- Job: insulate a 400 V winding head from the rotor and the metal flange round it. Each motor has two heads, so 6,000 a year.
- Datum: the stator core's end face; angles anticlockwise, seen from outside.
- Winding head: 62 mm outside, 36.2 inside, 16 high, with dents of 5.4 mm radius round three screw bosses on a 66 mm circle at 60, 180 and 300°.
- Rotor: 33.5 mm, passes through at assembly.
- Flange: 65.8 mm bore, narrowing 2° a side. Headroom is 17.5 mm between 60 and 170° and at 300°, 18.5 mm at 30 and 210°, 22 mm elsewhere.
- At one head only, three leads come out at 14° and an 8 mm thermal switch sits at 38°, both at 24.5 mm radius. The leads are tied down at 252 and 348° with straps 2.5 x 1 mm.
- Surroundings: hot oil, winding up to 140 °C.

Only 1.35 mm lies between winding and rotor on each side. A 1 mm wall fits there and leaves 0.35 mm for the rotor to pass. The same wall runs over the top and round the outside, and follows the dents at the screws.

I mould it in PBT-GF30 V0, which insulates and stays stiff at 140 °C. The cup is open towards the core and drafted, so it leaves the mould in a straight pull.

A curved window 9 mm wide lets the leads out and clears the switch by 0.5 mm. Each strap goes under a small bridge with 1.3 mm of height below it. Under the bridge the roof has a slot of 7 x 3.5 mm, through which the mould's core forms it, so no slide is needed. The bridges reach 18.3 mm from the core, which fits because they stand where the headroom is 22.

Both heads take the same cap. The bridges are idle at one end, but one mould serves for all.

The part in build123d (millimetres):

```python
"""Winding cap."""

from math import cos, radians, sin, tan
from build123d import *

CASE_BORE = 66
BOSS_D = 8
DRAFT = 1
CORE_DRAFT = 2
SCREW_CIRCLE = 66
SCREW_ANGLES = (60, 180, 300)
HEAD_D, HEAD_BORE, HEAD_L, DENT_D = 62, 36.2, 16, 10.8  # above the slot liners' 3 mm cuffs: 160 mm2 where three coils cross, 117 at the dents, where two do
CAP_T = 1
CAP_WINDOW = 9
CAP_WINDOW_ARC = 24
CAP_TURN = 240
LEAD_TIE_ANGLES = (132, 228)
WINDOW_ANGLE = 254
BRIDGE_W, BRIDGE_L, BRIDGE_GAP, TIE_SLOT_W, TIE_SLOT_L, SHUT_OFF = 2.5, 6.5, 1.3, 3.5, 7, 5


def polar(r, angle):
    return r * cos(radians(angle)), r * sin(radians(angle))


def on_circle(d, angles):
    return [polar(d / 2, angle) for angle in angles]


SCREWS = on_circle(SCREW_CIRCLE, SCREW_ANGLES)
HEAD_R = (HEAD_D + HEAD_BORE) / 4


def drafted(d, z, h, angle, at=(0, 0)):
    """A round boss of diameter d at z, which narrows over h; h is negative downward."""
    return Solid.make_cone(d / 2, d / 2 - abs(h) * tan(radians(angle)), abs(h), Plane((*at, z), z_dir=(0, 0, h)))


def make_room(rim, floor, bosses, d=CASE_BORE, boss_d=BOSS_D, wall=0):
    """The cored inside of a cup, with bosses along its side; with a wall, its outside."""
    with BuildPart() as room:
        with BuildSketch(Plane.XY.offset(rim)) as outline:
            Circle(d / 2 + wall)
            with Locations(*bosses):
                Circle(boss_d / 2 - wall, mode=Mode.SUBTRACT)
            fillet([v for v in outline.vertices() if abs(v.Y) > 1e-3], 2.5 + wall)
        extrude(amount=floor - rim + wall)
        draft(room.faces().filter_by(Plane.XY, reverse=True), Plane((0, 0, rim), z_dir=(0, 0, floor - rim)), CORE_DRAFT)
        fillet(room.faces().sort_by(Axis.Z)[0 if floor < rim else -1].edges(), 1 + wall)
    return room.part


def make_head(wall=0):
    """The room of a winding head from the core's face, dented at the tie screws; with a wall, its cap's outside."""
    with BuildPart() as head:
        add(make_room(0, HEAD_L, SCREWS, HEAD_D, DENT_D, wall))
        add(drafted(HEAD_BORE - 2 * wall, 0, HEAD_L + wall, -DRAFT), mode=Mode.SUBTRACT)
        fillet(head.faces().sort_by(Axis.Z)[-1].inner_wires()[0].edges(), 1 + wall)
    return head.part


def make_tie_blocks(across, along, h):
    """Drafted blocks on a head, one at each lead tie."""
    with BuildPart() as blocks:
        with BuildSketch(Plane.XY.offset(HEAD_L)), Locations(*[Rot(0, 0, angle - CAP_TURN) * Pos(HEAD_R, 0) for angle in LEAD_TIE_ANGLES]):
            Rectangle(across, along)
        extrude(amount=h, taper=SHUT_OFF)
    return blocks.part


def make_tie_slots():
    return make_tie_blocks(TIE_SLOT_L, TIE_SLOT_W, BRIDGE_GAP)


with BuildPart() as cap:
    add(make_head(CAP_T))
    add(make_head(), mode=Mode.SUBTRACT)
    add(make_tie_blocks(BRIDGE_W, BRIDGE_L, BRIDGE_GAP + CAP_T))  # tie bridges, each over a slot through which the mould's core forms it
    add(make_tie_slots(), mode=Mode.SUBTRACT)
    with BuildSketch(Plane.XY.offset(HEAD_L)):  # window for the leads, the thermal switch and oil
        with BuildLine(mode=Mode.PRIVATE):
            middle = CenterArc((0, 0), HEAD_R, WINDOW_ANGLE - CAP_TURN, CAP_WINDOW_ARC)
        SlotArc(middle, CAP_WINDOW)
    extrude(amount=CAP_T, dir=(0, 0, 1), mode=Mode.SUBTRACT)

result = cap.part
```
